- Job: the fixed stop between two arc magnets in a motor's field. It also keys the steel ring behind them to the can.
- Datum: rotor axis, and the magnets' rear ends.
- Magnets: 42 mm long, radius 22.1 to 26.46 mm. Their radial edges leave a 45° gap.
- Ring: inside radius 26.5 mm, 2 mm thick, with 3.2 mm holes. Can: next to it, 1.5 mm thick, with 3.0 mm holes. Both pairs of holes lie on the gap's middle line, 9.5 and 32.5 mm from the datum.
- The armature turns at radius 21.5 mm.
- Fitting: it goes in along the axis, then outward, before magnets and armature.
- Load: about 0.45 N m of field reaction at peak current.
- 30,000 a year, indoors.

The stop has to fill a curved gap and lock two steel walls together without carrying flux. One moulding in glass-filled nylon does all of that.

Its body is a 45° arc, so its edges lie flat against the magnets' radial edges, and they wedge it in place. It is 2.5 mm thick, which leaves almost 2.5 mm to the armature. At 32 mm long it spans both holes.

Two 2.9 mm pegs pass through ring and can and end just inside the can's outer face. If they carried the whole reaction, 0.45 N m at 28.5 mm is 16 N. On two pegs of 6.6 mm² that is 1.2 MPa.

Both pegs point the same way, along the mould's pull, so no slide is needed. Their ends are chamfered to find the holes.

The part in FreeCAD (millimetres):

```python
"""Magnet spacer. Pegged through the flux ring into the can's wall, it is the fixed stop for both magnets, whose edges wedge it in.
The x axis is the rotor's, with the magnets' rear ends at x = -70.5; the pegs point along +z."""

import FreeCAD as App
import Part
from FreeCAD import Vector

SLIP = 0.1
EDGE_BREAK = 0.3
CAN_R = 30
CAN_T = 1.5
CAN_IN = CAN_R - CAN_T
PEG_XS, PEG_D = (-61, -38), 3  # holes for the magnet spacer
MAGNET_ARC = 135
GLUE_LINE = 0.04
FLUX_RING_T = 2
FLUX_RING_IN = CAN_IN - FLUX_RING_T
MAGNET_R = FLUX_RING_IN - GLUE_LINE
SPACER_T, SPACER_L, SPACER_ARC = 2.5, 32, 180 - MAGNET_ARC

middle, outer = sum(PEG_XS) / 2, MAGNET_R
x0, x1 = middle - SPACER_L / 2, middle + SPACER_L / 2
inner = outer - SPACER_T
profile = Part.Face(Part.makePolygon([
    Vector(x0, 0, inner),
    Vector(x1, 0, inner),
    Vector(x1, 0, outer),
    Vector(x0, 0, outer),
    Vector(x0, 0, inner),
]))
profile.rotate(Vector(0, 0, 0), Vector(1, 0, 0), -SPACER_ARC / 2)
spacer = profile.revolve(Vector(0, 0, 0), Vector(1, 0, 0), SPACER_ARC)

peg_l = FLUX_RING_T + CAN_T + 1
pegs = [Part.makeCylinder((PEG_D - SLIP) / 2, peg_l, Vector(x, 0, outer - 1)) for x in PEG_XS]
spacer = spacer.multiFuse(pegs).removeSplitter()

top = outer - 1 + peg_l
spacer = spacer.makeChamfer(EDGE_BREAK, [e for e in spacer.Edges if e.CenterOfMass.z > top - 0.01])

result = spacer
Part.show(result)
```
